- Holds a robot's spray gun and feeds it paint and air. Datum: where the stem's axis meets the manifold's underside; z away from the robot, y toward the work.
- Stem: 38 mm, enters 4 deep from below on the z axis; two M8 threads at x = ±10.
- Gun: base 68 square against a face at y = 110, centred at z = 40, four M5 screws at ±27. Paint port in its middle, air ports at x = ±14, z = 24.
- Paint regulator, on the back: outlet at x = 0, z = 40, four M5 on 38.
- Strainer, between regulator and gun: base 64 x 80, two ports 44 apart along y, two M6 screws 44 apart along x.
- Each of these three seals its ports with its own O-rings.
- Two M10 air fittings and one M6 hose clip, from below.
- Paint and air at 6 bar. The paint is waterborne and stands in the ways.
- 60 a year.

Everything bolts to flat faces, so this is a milled block, 70 x 140 x 80, in 6061-T6. Waterborne paint attacks bare aluminium, so it is nickel-plated, inside the ways too.

The strainer sits on top, and that makes the drilling simple. Paint enters at the back through a 7 mm hole, rises at y = 53 into the strainer, returns at y = 97 and leaves at the front. Each hole opens under a part that seals it, so no plugs are needed and every way can be brushed out straight.

The paint way passes between the two stem screws with 2 mm of metal on either side, ample at 6 bar. Those screws go in from the top, their heads sunk 12 deep.

Air comes up from the fittings in two upright holes and meets 4.5 mm holes from the gun's face. The clip's thread lies beside the stem at x = −10, y = 50.

The part in CadQuery (millimetres):

```python
"""Gun manifold. Carries the gun, and leads air, and paint by way of the strainer, to its back."""

import math
import cadquery as cq

PLAY = 0.04
PITCH = {3: 0.5, 4: 0.7, 5: 0.8, 6: 1, 8: 1.25, 10: 1.5, 12: 1.75, 16: 2, 20: 2.5}
CLEAR = {3: 3.4, 4: 4.5, 5: 5.5, 6: 6.6, 8: 9, 10: 11, 12: 13.5, 16: 17.5}
STEM_D = 38
STEM_HOLES = [(-10, 0), (10, 0)]
MANIFOLD, MANIFOLD_Y = (70, 80), (-30, 110)
GUN_Z = MANIFOLD[1] / 2
GUN_HOLES = [(x, GUN_Z + z) for x in (-27, 27) for z in (-27, 27)]
AIR_WAYS = [(14, GUN_Z - 16), (-14, GUN_Z - 16)]  # atomising and trigger air
AIR_PORT_Y, STRAINER_Y = 98, 75
REGULATOR_BOLTS = {"count": 4, "circle": 38, "m": 5}
STRAINER_HOLES, STRAINER_PORTS = [(x, STRAINER_Y) for x in (-22, 22)], [(0, STRAINER_Y + y) for y in (-22, 22)]  # its screws; paint in and out
PAINT_WAYS = [(MANIFOLD_Y[0], STRAINER_Y - 18), (MANIFOLD_Y[1], STRAINER_Y + 18)]
HEAD_CLIP = (-10, 50)


def polar(r, degrees, at=(0, 0)):
    return at[0] + r * math.cos(math.radians(degrees)), at[1] + r * math.sin(math.radians(degrees))


def ring(bolts, at=(0, 0)):
    return [polar(bolts["circle"] / 2, 360 * (k + 0.5) / bolts["count"], at) for k in range(bolts["count"])]


def level_y(y):
    """A workplane across y, with x and z as its coordinates and its normal along -y."""
    return cq.Workplane("XZ", origin=(0, y, 0))


def bore(face, d, depth, at):
    """Cylinders to cut; depth is signed along the normal of the face."""
    return face.pushPoints(at).circle(d / 2).extrude(depth)


def tap(face, m, depth, at):
    """Blind tapped holes, drilled three pitches deeper than their thread."""
    drilled = depth + math.copysign(3 * PITCH[m], depth)
    return bore(face, m, depth, at).union(bore(face, round(m - PITCH[m], 1), drilled, at))


(w, h), (back, front) = MANIFOLD, MANIFOLD_Y
bottom = cq.Workplane("XY")
top = cq.Workplane("XY", origin=(0, 0, h))
air_ports = [(x, AIR_PORT_Y) for x, _ in AIR_WAYS]

# A bore that fits, with its lead-in chamfer.
socket_r, lead = (STEM_D + PLAY) / 2, 0.5
socket = (
    cq.Workplane("XZ")
    .polyline([(0, 0), (socket_r + lead, 0), (socket_r, lead), (socket_r, 4), (0, 4)])
    .close()
    .revolve(360, (0, 0), (0, 1))
)

result = (
    cq.Workplane("XY", origin=(0, back, 0))
    .box(w, front - back, h, centered=(True, False, False))
    .cut(socket)
    .cut(bore(bottom, CLEAR[8], h, STEM_HOLES))
    .cut(bore(top, 15, -12, STEM_HOLES))
    .cut(tap(level_y(back), REGULATOR_BOLTS["m"], -12, ring(REGULATOR_BOLTS, (0, GUN_Z))))
)
for mouth, end in PAINT_WAYS:
    result = result.cut(bore(level_y(mouth), 7, mouth - end, [(0, GUN_Z)]))
result = (
    result
    .cut(bore(top, 5.5, GUN_Z - h, STRAINER_PORTS))
    .cut(bore(level_y(front), 4.5, front - AIR_PORT_Y, AIR_WAYS))
    .cut(bore(bottom, 10, 12, air_ports))
    .cut(bore(bottom, 8.5, AIR_WAYS[0][1] + 4, air_ports))
    .cut(tap(level_y(front), 5, 12, GUN_HOLES))
    .cut(tap(top, 6, -14, STRAINER_HOLES))
    .cut(tap(bottom, 6, 10, [HEAD_CLIP]))
)
```
